Outer face of the guard over a flail mower's belt drive. Measure from the rotor's axis along the belt's line, in mm.

- Pulleys at 0 and 284, 146 across; the belt's back runs at radius 76. Their ends lie 80 from the side plate.
- The motor slides 25 toward the rotor and 20 away. Its mounting plate, 144 wide with corner radius 10, reaches 59 beyond the shaft and moves with it.
- The rotor's bearing housing is 160 across.
- Four posts, 18 across with M8 threads, at (-22, ±103) and (374, ±54). They end 98 from the side plate and carry the face.
- A 2 mm wall will be welded along the inside of its edge.
- The belt needs cooling air, but no finger may reach it.
- Stones and grass outside; removed to change belts. 100 a year.

Air and fingers pull opposite ways here, so I perforate the sheet instead of cutting slots. The holes are 7 mm at 11.5 mm pitch, and the pulleys lie 18 mm behind the posts' ends, out of a fingertip's reach. The holes fill two ovals, about 157 × 107 mm, near the pulleys. The rest stays solid to stop stones.

The outline follows what lies inside. At the rotor it is 246 mm wide, to pass outside the posts and the bearing housing. Toward the motor it narrows to 220 mm, and then both corners are cut off to a 120 mm end at 392 mm. With the motor right out, its mounting plate's rounded corners still clear the wall, and the belt's end at 380 mm does too.

I use 2 mm DC01, laser-cut flat, since the welded wall stiffens its edge. Four 9 mm holes take the M8 screws.

The model, in FreeCAD:

```python
"""Guard face."""

import math
import FreeCAD as App
import Part
from FreeCAD import Vector


def sin(angle):
    return math.sin(math.radians(angle))


CLEAR = {3: 3.4, 4: 4.5, 5: 5.5, 6: 6.6, 8: 9, 10: 11, 12: 13, 16: 17}
SKIN = 2
GUARD_OUTLINE = [(-100, -60), (-32, -123), (300, -110), (392, -60), (392, 60), (300, 110), (-32, 123), (-100, 60)]  # along the belt
GUARD_POSTS = [(-22, -103), (-22, 103), (374, -54), (374, 54)]
GUARD_VENTS, VENT_OVAL, PERFORATION = (37, 254), (165, 118), (7, 11.5)


def rounded_face(points):
    """A flat face through corners; a corner's last number is its radius."""
    corners = [(Vector(x, y, 0), radius) for x, y, radius in points]
    ends, edges = [], []
    for k, (p, radius) in enumerate(corners):
        a = (corners[k - 1][0] - p).normalize()
        b = (corners[(k + 1) % len(corners)][0] - p).normalize()
        half = math.acos(max(-1, min(1, a.dot(b)))) / 2
        run = radius / math.tan(half)
        middle = p + (a + b).normalize() * (radius / math.sin(half) - radius)
        ends.append((p + a * run, middle, p + b * run))
    for k, (start, middle, end) in enumerate(ends):
        edges.append(Part.Arc(start, middle, end).toShape())
        edges.append(Part.LineSegment(end, ends[(k + 1) % len(ends)][0]).toShape())
    return Part.Face(Part.Wire(edges))


def holes(d, points):
    return [Part.makeCylinder(d / 2, SKIN + 2, Vector(x, y, -1)) for x, y in points]


def shifted(points, by):
    return [(x + by[0], y + by[1]) for x, y in points]


d, pitch = PERFORATION
straight, radius = (VENT_OVAL[0] - VENT_OVAL[1]) / 2, VENT_OVAL[1] / 2
field = [((i + j % 2 / 2) * pitch, j * pitch * sin(60)) for i in range(-9, 9) for j in range(-7, 8)]
oval = [(a, b) for a, b in field if math.hypot(max(abs(a) - straight, 0), b) < radius - 2]

face = rounded_face([(*p, 4) for p in GUARD_OUTLINE]).extrude(Vector(0, 0, SKIN))
face = face.cut(
    holes(CLEAR[8], GUARD_POSTS)
    + holes(d, [p for a in GUARD_VENTS for p in shifted(oval, (a, 0))])
)

result = face
Part.show(result)
```
